In a surge arrester, a column of ceramic varistor discs is held between disc springs. Something has to pass force and current from spring to ceramic at each end.
- The varistor's metallised face is 34 mm across and flat.
- The spring touches with its small rim, a circle 18.3 mm across.
- The column stands in a 36 mm bore.
- Steady force is 3.6 kN; surges are 5 kA, rarely 65 kA, for microseconds.
- Height available is 4 mm at each end.
- It is sealed in silicone gel at -40 to +40 C.
- 40,000 are needed a year, two in each arrester.

Without a plate, the spring's narrow rim would press 3.6 kN and the whole surge into a thin line on the ceramic. A flat disc as wide as the varistor, 34 mm, backs its whole face, where the mean pressure is 3,600 / 908 = 4 MPa. It clears the bore by 1 mm all round.

Aluminium conducts well and is softer than the ceramic, so it beds on the metallised face. At 3 mm thick it fits the height and spreads the load to both sides of the rim. A plain disc is one press stroke from sheet. Tumbling takes off the burr, which would otherwise stand against the ceramic.

CAD program (FreeCAD, mm):

```python
"""Pressure plate."""

import FreeCAD as App
import Part
from FreeCAD import Vector

BLOCK_D = 34
PLATE_T = 3

plate = Part.makeCylinder(BLOCK_D / 2, PLATE_T)

result = plate
Part.show(result)
```
